Two ball bearings carry a drone's rotor shaft in a fixed tower, and something must hold their inner rings apart.

- Datum: upper face of the lower bearing, on the shaft's axis, z up.
- The upper bearing's lower face is at z = 13. Both inner rings are 15 mm in bore and 19.2 mm outside; the outer rings stand still.
- The shaft is 15 mm, with a 0.6 mm chamfer on its leading end. It comes last, from above, when this part can no longer be seen or reached, and must find its way through.
- The tower's bore is 24 mm up to z = 11. A wave spring, 22.5 mm inside, fills z = 11 to 13.
- An M5 screw clamps the inner rings and this part end to end with about 4 kN.
- Turns with the shaft, up to 4000 rpm.
- Damp outdoor air.
- Needed: 1600 a year.

A plain sleeve would do the clamping, but not the assembly. At 18.4 mm outside it could lie 2.8 mm off centre in the 24 mm tower and block the shaft. A collar of 23.4 mm, 3 mm wide, keeps it within 0.3 mm of the axis. The 15.2 mm bore has a 0.6 mm chamfer at each end, so the shaft's own chamfer always enters.

The collar lies from z = 4 to 7, well below the wave spring, and its 0.3 mm gap lets it turn free of the tower.

Length is 13 mm, the distance between the bearings. The 18.4 mm outside stays within the inner rings' 19.2 mm, clear of the standing outer rings. Each end face, from 16.4 to 18.4 mm, has 55 mm²; 4 kN presses it with 73 MPa.

It is turned complete from 303 stainless bar, which cuts freely and needs no coating that would upset the length.

The part in FreeCAD (millimetres):

```python
"""Bearing spacer. Its collar keeps it within 0.3 of the tower's axis until the shaft comes. The lower bearing's upper face, the brief's z = 0, is at z = 14 here."""

import FreeCAD as App
import Part
from FreeCAD import Vector

DECK_LOW = 7
TOWER_TOP = 34
TOWER_BORE = 24
BEARING_BORE = 15
BEARING_W = 7


def turned(profile):
    """Revolves (radius, height) points about the z axis."""
    points = [Vector(r, 0, z) for r, z in profile]
    face = Part.Face(Part.makePolygon(points + points[:1]))
    return face.revolve(Vector(0, 0, 0), Vector(0, 0, 1), 360)


SPACER = (BEARING_BORE + 0.2, 18.4, DECK_LOW + BEARING_W, TOWER_TOP - BEARING_W)
SPACER_COLLAR, SPACER_LEAD_IN = (TOWER_BORE - 0.6, 18, 21), 0.6

inside, outside, low, top = SPACER
collar, collar_low, collar_top = SPACER_COLLAR
spacer = turned([
    (inside / 2 + SPACER_LEAD_IN, low),
    (outside / 2, low),
    (outside / 2, collar_low),
    (collar / 2, collar_low),
    (collar / 2, collar_top),
    (outside / 2, collar_top),
    (outside / 2, top),
    (inside / 2 + SPACER_LEAD_IN, top),
    (inside / 2, top - SPACER_LEAD_IN),
    (inside / 2, low + SPACER_LEAD_IN),
])

result = spacer
Part.show(result)
```
